The camera's tilt on our drone is belt driven, and this is the driven pulley. The servo has a 14-tooth 3GT pulley with flanges and gives 0.6 N m at peak; we want 2.4 N m at the camera. The belt is 6 mm wide.

Datum is the face of the ball bearing that your pulley sits against. The shaft is 8 mm, with a flat 0.5 mm deep from 0.5 to 7 mm out. The bearing's inner ring is 10.6 mm across. Its housing stands 1 mm proud of the datum, and screw heads at radius 13.5 mm reach 2.7 mm. The belt's middle runs 10 mm out. The next bearing starts at 17 mm, and its housing's screw heads, also at radius 13.5 mm, reach back to 14.4 mm. The belt has to go on after the pulley is in place. Outdoor use, 150 a year, and keep it light.

Going from 0.6 to 2.4 N m takes 4 to 1, so 56 teeth. On a pitch radius of 26.7 mm the peak torque pulls the belt with 90 N.

I turn the blank from aluminium bar and mill the grooves. A 10 mm nose, 1.5 mm long, touches only the bearing's inner ring and holds the 17 mm hub 0.5 mm off the housing. The toothed rim starts 6.5 mm out, well clear of the screw heads, and is 7 mm wide for the 6 mm belt. The whole pulley is 13.5 mm long, so 0.9 mm stays free before the next housing's screw heads.

There are no flanges, because the servo's pulley already guides the belt. A 0.6 mm chamfer on the outer edge lets it slide on. An M3 set screw through the hub, 4 mm out, lands on the shaft's flat. Four 12 mm holes lighten the disc.

CAD program (CadQuery, mm):

```python
"""Large pulley. The tilt drive's 56 teeth, 3GT. Its nose bears on a bearing's inner ring; the set screw lies along +X, and the belt goes on over the chamfer."""

import math
import cadquery as cq

M3 = 3
SHAFT_D = 8
SHOULDER_D = 10
BELT_PITCH = 3
BELT_CORD = 0.38
GROOVE_D, GROOVE_SINK, GROOVE_TIP_R, RIM_CHAMFER = 1.8, 0.3, 0.3, 0.6  # 3GT groove: 1.2 deep, and 2.4 wide over its rounded tips
TILT_STAGE = dict(pulley=56, pinion=14, belt=96, width=6)
PULLEY_W, PULLEY_HUB_D, PULLEY_HUB_W, PULLEY_NOSE, PULLEY_HOLE_R, PULLEY_HOLE_D = 7, 17, 5, 1.5, 16, 12
PULLEY_L = PULLEY_NOSE + PULLEY_HUB_W + PULLEY_W


def pitch_radius(teeth):
    return teeth * BELT_PITCH / 2 / math.pi


def tip_radius(teeth):
    return pitch_radius(teeth) - BELT_CORD


def toothed(teeth):
    """The outline of a 3GT pulley, with a groove on +X."""
    return (
        cq.Sketch()
        .circle(tip_radius(teeth))
        .parray(tip_radius(teeth) - GROOVE_SINK, 0, 360, teeth)
        .circle(GROOVE_D / 2, mode="s")
        .reset()
        .vertices()
        .fillet(GROOVE_TIP_R)
        .reset()
    )


SET_SCREW_Z = PULLEY_NOSE + PULLEY_HUB_W / 2

bore, nose, hub, rim, tip = SHAFT_D / 2 + 0.01, SHOULDER_D / 2, PULLEY_HUB_D / 2, PULLEY_NOSE + PULLEY_HUB_W, tip_radius(TILT_STAGE["pulley"])

body = (
    cq.Workplane("XZ")
    .polyline([(bore + 0.3, 0), (nose, 0), (nose, PULLEY_NOSE), (hub, PULLEY_NOSE), (hub, rim), (tip + 1, rim), (tip + 1, PULLEY_L - RIM_CHAMFER - 1),
               (tip - RIM_CHAMFER, PULLEY_L), (bore, PULLEY_L), (bore, 0.3)])
    .close()
    .revolve(360, (0, 0, 0), (0, 1, 0))
)
holes = cq.Workplane("XY").polarArray(PULLEY_HOLE_R, 45, 360, 4).circle(PULLEY_HOLE_D / 2).extrude(PULLEY_L)
set_screw = cq.Workplane("YZ", origin=(0, 0, SET_SCREW_Z)).circle(M3 / 2).extrude(PULLEY_HUB_D)

result = (
    cq.Workplane("XY")
    .placeSketch(toothed(TILT_STAGE["pulley"]))
    .extrude(PULLEY_L)
    .intersect(body)
    .cut(holes)
    .cut(set_screw)
)
```
